Under a drone's nose a camera head tilts between two cheeks; this part is the lower half of its housing. All sizes are from the tilt axis: x across, y to the rear, z up. The ground is at z −21.2.

The upper half meets it at z 0. Screws of 1.4 mm come down at (±15.1, −5.5) and go up at (±13.4, 25.8). A driver must also reach two body screws above, at (±5.5, 19.4), with heads of 3.2 mm. The head is 23.2 mm wide and turns down by 90 degrees on 5 mm trunnions, ending at x ±15.2, with rings of 1 mm cord at ±13.7 to be squeezed. Its tab, 8 × 1.2 mm, reaches 10.6 mm to the rear when level and must stop there, coming from above, under 5 N.

The camera's plug leaves through the back, at y 31, into a socket 7.4 × 4.2 mm centred at z −4.1. Folded arm pods, 22 mm round, rest on the flanks at x ±18.4, y 21.5. Yearly need: 200,000.

This half closes the clamp on the trunnions, and the two body screws and the camera's plug pass through it. It is an ABS moulding with 1 mm walls, shaped as a tray that opens upward.

Half-round journals and ring grooves continue those of the upper half: 5.2 mm for the trunnion, and 0.84 mm for the squeezed ring. Bosses beside them take the two front screws, so the clamping force acts near the rings. A solid block under each journal would be 3.3 mm thick beside 1 mm walls, so it would sink and take about ten times as long to cool. Each block therefore has a slot cored from below, 1.3 mm wide (x 13.05 to 14.35), over y ±3.3. The slot's top follows the ring groove, which leaves about 1 mm on both sides and under the groove; a flat top would leave over 2 mm in the corners.

The space between the cheeks is open at the front and below, because the camera turns down through it. Behind it two short ribs reach under the level tab and overlap it by 1.2 mm. They stand on edge, so the finger's push runs along them.

Holes of 4.2 mm in the floor let the driver reach the body screws, and the housing comes off without being opened. A notch 7.6 mm wide in the back lets the plug out. The flanks are plain and nearly upright at x 18.4, where the folded pods rest.

The part in CadQuery (millimetres):

```python
"""Camera housing bottom. The origin is on the ground, 57.4 behind the tilt axis and 21.2 below it."""

import math
import cadquery as cq

WALL = 1.0
DRAFT = 0.75
SHUT_OFF = 2.5  # draft of notches, where the mould's halves meet
PLAY = 0.1
SMALL_SCREW, SMALL_LENGTH = 1.4, 4
PILOT = 0.8  # pilot hole over screw diameter
BOSS_D = 3.0
WELL_D = 3.6  # room for a screw head and its driver
TUB_FRONT = -26
TILT_Y = -57.4
TILT_Z = 21.2
TRUNNION_D = 5
TRUNNION_END = 15.2
TAB_T = 1.2
CHEEK_X, CHEEK_STEPS = 12, [(8.5, 18.4), (7, 19.4), (5.4, 20.3)]  # radius, outer x
RING_X, RING_CORD = 13.7, 1  # friction rings
HOUSING_FRONT, HOUSING_BOTTOM = -46.2, 12.7
CHEEK_SCREW, HOUSING_SCREW, MOUNT_SCREW = (15.1, -62.9), (13.4, -31.6), (5.5, -38)
LINK_SIZE, LINK_Z = (7.4, 8, 4.2), 17.1  # the socket in the body that the camera's lead plugs into


def lean(height, draft=DRAFT):
    return height * math.tan(math.radians(draft))


def box(x0, x1, y0, y1, base, end, draft):
    """A block drawn from height base to height end and narrowing by draft."""
    width, depth = x1 - x0, y1 - y0
    narrowing = 2 * lean(abs(end - base), draft)
    return (
        cq.Workplane("XY", origin=((x0 + x1) / 2, (y0 + y1) / 2, base))
        .rect(width, depth)
        .workplane(offset=end - base)
        .rect(width - narrowing, depth - narrowing)
        .loft(ruled=True)
    )


def cone(at, d0, d1, z0, z1):
    solid = cq.Solid.makeCone(d0 / 2, d1 / 2, abs(z1 - z0), cq.Vector(*at, z0), cq.Vector(0, 0, z1 - z0))
    return cq.Workplane(obj=solid)


def post(at, d, tip, root):
    """A round boss or core pin of diameter d at its tip, growing toward its root."""
    return cone(at, d, d + 2 * lean(abs(root - tip)), tip, root)


def pin(at, d, z0, z1):
    return cq.Workplane("XY", origin=(*at, z0)).circle(d / 2).extrude(z1 - z0)


def pilot(at, screw, length, mouth):
    """The cored hole of a self-tapping screw, with a lead-in."""
    lead = cone(at, screw + 0.1, screw * PILOT, mouth, mouth - 0.25)
    return lead.union(pin(at, screw * PILOT, mouth, mouth - length - 0.5))


def cable_notch():
    """Lets the camera's plug out through the back of the housing."""
    half = LINK_SIZE[0] / 2 + PLAY
    return box(-half, half, TUB_FRONT - 3, TUB_FRONT + 3, LINK_Z - LINK_SIZE[2] / 2, 46, -SHUT_OFF)


def about_x(d, x0, x1):
    """A cylinder on the tilt axis."""
    return cq.Workplane("YZ", origin=(x0, TILT_Y, TILT_Z)).circle(d / 2).extrude(x1 - x0)


def head_gap(split_z, wall):
    """The gap between the cheeks, which is cored from below."""
    return box(-CHEEK_X - wall, CHEEK_X + wall, -90, HOUSING_FRONT + wall, split_z, TILT_Z - 15, -DRAFT)


def housing_profile(wall):
    """The housing as seen from the side: the round cheek and the flank behind it."""
    end = HOUSING_BOTTOM + wall
    flank = [(TILT_Y + 6, end), (0, end), (0, TILT_Z), (TILT_Y + wall, TILT_Z)]
    cheek = about_x(2 * (CHEEK_STEPS[0][0] - wall), -30, 30)
    return cq.Workplane("YZ").polyline(flank).close().extrude(30, both=True).union(cheek)


def housing_plan(z, wall):
    """The outline of the housing at height z, with round corners at the back."""
    inset = wall + lean(TILT_Z - z)
    x, back, r = CHEEK_STEPS[0][1] - inset, TUB_FRONT - 0.6 - inset, 2.5 - inset
    return (
        cq.Workplane("XY", origin=(0, 0, z))
        .moveTo(x, -72)
        .lineTo(x, back - r)
        .tangentArcPoint((-r, r))
        .lineTo(-x + r, back)
        .tangentArcPoint((-r, -r))
        .lineTo(-x, -72)
        .close()
        .val()
    )


def housing_body(wall=0.0):
    """The lower half of the camera housing with its cheeks, or the room in it."""
    side_x = CHEEK_STEPS[0][1]
    split_z = TILT_Z + bool(wall)
    plan = cq.Solid.makeLoft([housing_plan(split_z, wall), housing_plan(HOUSING_BOTTOM - 1, wall)], True)
    half = housing_profile(wall).intersect(cq.Workplane(obj=plan)).cut(head_gap(split_z, wall))
    for r, x in CHEEK_STEPS[1:]:
        disc = about_x(2 * (r - wall), side_x - 2, 25).intersect(
            box(wall - x, x - wall, -80, 0, split_z, HOUSING_BOTTOM, 1)
        )
        half = half.union(disc).union(disc.mirror("YZ"))
    return half


room = housing_body(WALL)
ribs = [
    box(CHEEK_X, RING_X + 1.6, TILT_Y - 4.3, TILT_Y + 4.3, TILT_Z, TILT_Z - 14, -DRAFT),
    post(CHEEK_SCREW, BOSS_D, TILT_Z, 10),
    post(HOUSING_SCREW, 5, TILT_Z, 10),
]
for rib in ribs:
    room = room.cut(rib).cut(rib.mirror("YZ"))

# The stop at which the head looks ahead
stop = cq.Workplane("XY", origin=(2.5, TILT_Y + 9.4, TILT_Z - 3.5)).box(
    1.4, HOUSING_FRONT + 0.5 - (TILT_Y + 9.4), 3.5 - TAB_T / 2, centered=(True, False, False)
)
housing = housing_body().union(stop).union(stop.mirror("YZ"))
housing = housing.cut(room).cut(cable_notch())

holes = [
    pilot(CHEEK_SCREW, SMALL_SCREW, SMALL_LENGTH - WALL, TILT_Z),
    post(HOUSING_SCREW, 3.1, TILT_Z - 0.6 - WALL, 10),
    pin(HOUSING_SCREW, SMALL_SCREW + 0.2, 10, TILT_Z),
    pin(HOUSING_SCREW, BOSS_D + 0.15, TILT_Z - 0.6, TILT_Z),
    pin(MOUNT_SCREW, WELL_D + 0.6, 10, HOUSING_BOTTOM + 2),
]
# Slots from below core out the blocks under the journals, and leave a wall under the ring grooves
saddle = about_x(TRUNNION_D + 1.68 * RING_CORD + 2 * WALL, -20, 20)
slot = box(RING_X - 0.65, RING_X + 0.65, TILT_Y - 3.3, TILT_Y + 3.3, TILT_Z - 3.2, 10, -DRAFT)
holes.append(slot.cut(saddle))
# Journals, and grooves that squeeze the friction rings
holes += [
    about_x(TRUNNION_D + 2 * PLAY, CHEEK_X - 0.5, TRUNNION_END + 0.3),
    about_x(TRUNNION_D + 1.68 * RING_CORD, RING_X - 0.7, RING_X + 0.7),
]
for hole in holes:
    housing = housing.cut(hole).cut(hole.mirror("YZ"))

result = housing
```
